The base of a bench pump is made of steel tubes with open, sawn ends. Each end needs a cover, 12,000 a year.

- Tube: 40 wide, 20 high, 2 mm wall, outer corners 3 mm in radius.
- The end is cut at 30° from upright, with the top set back.
- A lock nut inside the tube begins at least 10.3 mm behind the centre of the cut.
- The cover is pushed in by hand, without glue or tools, and must stay in when the pump is carried.
- It must hide the sawn edge and follow the tube's outline.
- Indoor use, 5 to 40 °C.

A soft plug can grip the tube by its own squeeze, so it is injection moulded in TPE and needs no glue.

The sleeve is 35 x 15 mm at its tip and enters the 36 x 16 mm mouth with 0.5 mm to spare all round. Eight short ribs do the gripping: three above, three below and one at each side. Near the head they stand 0.3 mm larger than the tube and are squeezed by that much. Ribs deform more easily than a full tight sleeve would, so a thumb can push the plug home.

The sleeve reaches 10 mm behind the centre of the cut and stops just short of the nut. It is cored from its open end, with walls from 1.8 mm, and tapers 1° so that it leaves the mould along the rail's direction.

The head lies on the 30° cut. It is 2.6 mm thick and 40 x 23.1 mm, which is the tube's outline measured along the slant, so it covers the whole sawn edge.

The part in CadQuery (millimetres):

```python
"""Rail plug."""

from math import cos, radians, sin, tan
import cadquery as cq

RAIL_W = 40
RAIL_H = 20
RAIL_WALL = 2
RAIL_R = 3
MITRE = 30
PLUG_HEAD, PLUG_DEEP, PLUG_WALL = 3, 10, 1.8


def mitre_plane(x):
    return cq.Plane((x, 0, 0), (0, 1, 0), (cos(radians(MITRE)), 0, sin(radians(MITRE))))


def rounded_rect(width, height, radius):
    return cq.Sketch().rect(width, height).vertices().fillet(radius).reset()


wide, high, reach = RAIL_W - 2 * RAIL_WALL - 1, RAIL_H - 2 * RAIL_WALL - 1, PLUG_DEEP + RAIL_H / 2
ribs = [(side * y, side * z) for y, z in ((-11, high / 2 - 1), (0, high / 2 - 1), (11, high / 2 - 1), (wide / 2 - 1, 0)) for side in (-1, 1)]

plug = (
    cq.Workplane("YZ", origin=(-PLUG_DEEP, 0, 0))
    .placeSketch(rounded_rect(wide, high, 2))
    .extrude(reach, taper=-1)
)
for y, z in ribs:
    # ribs, squeezed 0.3 by the tube
    start = cq.Vector(-z * tan(radians(MITRE)) - 6, y, z)
    plug = plug.union(cq.Workplane(obj=cq.Solid.makeCone(1.7, 1.9, 12, start, cq.Vector(1, 0, 0))))

cavity = (
    cq.Workplane("YZ", origin=(-PLUG_DEEP, 0, 0))
    .placeSketch(rounded_rect(wide - 2 * PLUG_WALL, high - 2 * PLUG_WALL, 1.5))
    .extrude(reach, taper=1)
)
beyond_mitre = cq.Workplane(mitre_plane(0)).box(100, 100, 50, centered=(True, True, False))
plug = plug.cut(cavity).cut(beyond_mitre)

head = (
    cq.Workplane("XY")
    .placeSketch(
        *[
            rounded_rect(RAIL_W - less, RAIL_H / cos(radians(MITRE)) - less, RAIL_R).moved(mitre_plane(x).location)
            for x, less in ((0, 0), (PLUG_HEAD, 0.2))
        ]
    )
    .loft()
)
plug = plug.union(head)

# the floor of the cavity is the face that holds the origin
origin = cq.Vertex.makeVertex(0, 0, 0)
plug = plug.faces().filter(lambda f: f.distance(origin) < 1e-6).edges().fillet(0.6)

result = plug
```
